An emergency stop button sits in a plastic pod that overhangs each front corner of the carrier's sheet-metal body. People hit it hard and lean on it, and the plastic should not take that alone. Design the support under the pod.

Datum: the body's outer corner at the top of its walls; x outward, y forward, z up.

- The walls are 2 mm steel. Their top edges run back from the corner, 49 mm along the front and 40 mm along the side.
- The pod's underside lies at z = 5. Its outline passes (-45, 50), (12, 79), (59, 32) and (29, -35), and nothing should show outside it. Behind the pod the body's top cover overhangs the walls, by 56 mm in front and 30 mm at the side, and hides what lies under it.
- The pod has M5 threads, open downward, at (-4, 52) and (33, 15).
- The button's centre is at (21, 43).

Reckon with 500 N straight down at the button. The body is welded and powder coated. We need 400 a year, left and right together.

The load hangs 45 mm outside the corner, measured along the diagonal. That makes 500 N x 45.2 mm = 22.6 N m at the section through the corner, which is 92 mm wide. A plate of 5 mm bends to 59 MPa there. The walls' own 2 mm sheet would reach 368 MPa and yield.

So this is a flat 5 mm plate of S355, laser-cut and welded onto the top edges of both walls. Its thickness also brings the pod to the right height. Being flat, the same blank turned over serves the other corner.

The six-sided outline follows the pod's foot on the outer sides but stays a few millimetres inside it, so no steel edge shows. Inward it runs back over the front wall by about 45 mm and along the side wall by 37, which gives the weld length. The corners have 4 mm radii. Two 5.5 mm holes take the pod's M5 screws from below.

CAD program (build123d, mm):

```python
"""Pod plate. Welded on a front corner of the body; takes a blow on the stop button.
Drawn for the left corner: x runs outward from the carrier's middle, y to the tail, and the body's outer corner lies at (291, -552). z = 0 is the underside, on the walls' top edges."""

from build123d import *

CLEAR = {3: 3.4, 4: 4.5, 5: 5.5, 6: 6.6, 8: 9, 10: 11}  # clearance holes, ISO 273 medium
POD_R = 4
POD_SCREWS = [(287, -604), (324, -567)]
POD_PLATE_T, POD_PLATE = 5, [(244, -546), (253, -599), (301, -623), (342, -583), (314, -520), (284, -514)]


def shape(points, r=0):
    """A sketch of the polygon, its corners rounded by r."""
    with BuildSketch() as sketch:
        with BuildLine():
            Polyline(*points, close=True)
        make_face()
        if r:
            fillet(sketch.vertices(), r)
    face = sketch.sketch.face()
    return Sketch([face if face.normal_at().Z > 0 else -face])


def discs(points, d):
    return Sketch([Pos(*point) * Face(Wire.make_circle(d / 2)) for point in points])


with BuildPart() as plate:
    with BuildSketch():
        add(shape(POD_PLATE, POD_R))
        add(discs(POD_SCREWS, CLEAR[5]), mode=Mode.SUBTRACT)
    extrude(amount=POD_PLATE_T)

result = plate.part
```
